Under each of a drone's motors, a bracket carries the speed controller in the cooling air and holds up the pod's floor. From the point where the rotor's axis meets the underside of the motor plate, x outward, the plate ends at x = 30 and has M3 threads at (24, ±17); the floor's upper face crosses the axis 79 mm below, rises outward by 17°, and is held by M3 screws from below at −8 and 21 mm along it. The controller, 18 deep, 38 wide, 66 high and 73 g, has two M3 threads 24 mm apart up the middle of its back, and must stand outside the plate, within a wall of 57 mm radius and under a motor bell 10 mm up; boom straps come within 3.3 mm of the floor, with screws at y = ±21.5 driven from below, and 900 brackets are needed a year.

Three faces at fixed angles and a load under 0.1 kg call for a bent strip: 5052, 1.5 mm thick, laser cut and bent twice to a C. At 900 a year that needs no special tool.

The upright lies at x = 33, so the controller's back is at 33.75. Its outer corners then reach a radius of 55 mm, 2 mm inside the wall. Its screws lie 16 and 40 mm below the plate, which puts its top 5 mm below the motor bell.

The top flange is 44 mm wide, to take the screws at ±17. Below that the strip narrows to 16 mm, so a driver passes on both sides to those screws and to the boom's straps. The foot follows the floor's slope inward for 50 mm and leaves nearly 2 mm under the straps. It has 4.2 mm holes for clinch nuts, because 1.5 mm of sheet is too thin for a lasting M3 thread.

CAD program (CadQuery, mm):

```python
"""Controller bracket. Hangs under the motor plate, carries the speed controller in the cooling air, and holds the pod's floor. The narrow foot lets a driver pass.
The origin is on the rotor's axis, 104 mm below the underside of the motor plate; x runs outward and z up."""

import math
import cadquery as cq

M3_CLEAR = 3.4
BEND_R = 1.5  # inside, on all bent sheet
CLINCH_HOLE = {3: 4.2, 4: 5.4}
POD_FLOOR_Z = 25
FLOOR_SLOPE = 17
MOTOR_Z = 107
MOTOR_PLATE_T = 3
BRACKET_X, BRACKET_W, BRACKET_FOOT_W, BRACKET_T, BRACKET_TOP, BRACKET_FOOT = 33, 44, 16, 1.5, 14, 50
BRACKET_SCREWS, FLOOR_SCREWS = [(24, -17), (24, 17)], [(-8, 0), (21, 0)]
ESC_Z = 76
ESC_SCREWS = 24
MOTOR_PLATE_Z = MOTOR_Z - MOTOR_PLATE_T


def tan(degrees):
    return math.tan(math.radians(degrees))


def turned_by(degrees, x, y=0):
    """The point (x, y), turned about the origin."""
    c, s = math.cos(math.radians(degrees)), math.sin(math.radians(degrees))
    return (x * c - y * s, x * s + y * c)


along, up = turned_by(FLOOR_SLOPE, 1)
POD_FLOOR = cq.Plane(origin=(0, 0, POD_FLOOR_Z), xDir=(along, 0, up), normal=(-up, 0, along))

BRACKET_HEEL = POD_FLOOR_Z + BRACKET_X * tan(FLOOR_SLOPE) + BRACKET_T / 2 / math.cos(math.radians(FLOOR_SLOPE))
ESC_HOLES = [(0, side * ESC_SCREWS / 2) for side in (1, -1)]

# The corners of the bent strip, in x and z
heel_drop = BRACKET_T / 2 * (1 / math.cos(math.radians(FLOOR_SLOPE)) - tan(FLOOR_SLOPE))
outer_top = (BRACKET_X + BRACKET_T / 2, MOTOR_PLATE_Z)
outer_heel = (BRACKET_X + BRACKET_T / 2, BRACKET_HEEL - heel_drop)
inner_heel = (BRACKET_X - BRACKET_T / 2, BRACKET_HEEL + heel_drop)
inner_top = (BRACKET_X - BRACKET_T / 2, MOTOR_PLATE_Z - BRACKET_T)
toe = [(BRACKET_X + x, BRACKET_HEEL + z)
       for x, z in (turned_by(FLOOR_SLOPE, -BRACKET_FOOT, side * BRACKET_T / 2) for side in (-1, 1))]

bracket = (
    cq.Workplane("XZ")
    .polyline([(BRACKET_X - BRACKET_TOP, MOTOR_PLATE_Z), outer_top, outer_heel, *toe,
               inner_heel, inner_top, (BRACKET_X - BRACKET_TOP, MOTOR_PLATE_Z - BRACKET_T)])
    .close()
    .extrude(BRACKET_W, both=True)
)
for (x, z), radius in [(outer_top, BEND_R + BRACKET_T), (outer_heel, BEND_R + BRACKET_T),
                       (inner_heel, BEND_R), (inner_top, BEND_R)]:
    bracket = bracket.edges("|Y").edges(cq.selectors.NearestToPointSelector((x, 0, z))).fillet(radius)

half = [(BRACKET_FOOT_W / 2, 0), (BRACKET_FOOT_W / 2, ESC_Z), (BRACKET_W / 2, MOTOR_PLATE_Z - 9), (BRACKET_W / 2, MOTOR_Z)]
outline = (
    cq.Workplane("YZ")
    .polyline([*half, *[(-y, z) for y, z in half[::-1]]])
    .close()
    .extrude(BRACKET_FOOT, both=True)
)

esc_holes = (
    cq.Workplane("YZ", origin=(BRACKET_X, 0, ESC_Z))
    .pushPoints(ESC_HOLES)
    .circle(M3_CLEAR / 2)
    .extrude(BRACKET_T, both=True)
)
plate_holes = (
    cq.Workplane("XY", origin=(0, 0, MOTOR_PLATE_Z))
    .pushPoints(BRACKET_SCREWS)
    .circle(M3_CLEAR / 2)
    .extrude(-2 * BRACKET_T)
)
floor_holes = (
    cq.Workplane(POD_FLOOR)
    .workplane(offset=BRACKET_T)
    .pushPoints(FLOOR_SCREWS)
    .circle(CLINCH_HOLE[3] / 2)
    .extrude(-2 * BRACKET_T)
)

result = bracket.intersect(outline).cut(esc_holes).cut(plate_holes).cut(floor_holes)
```
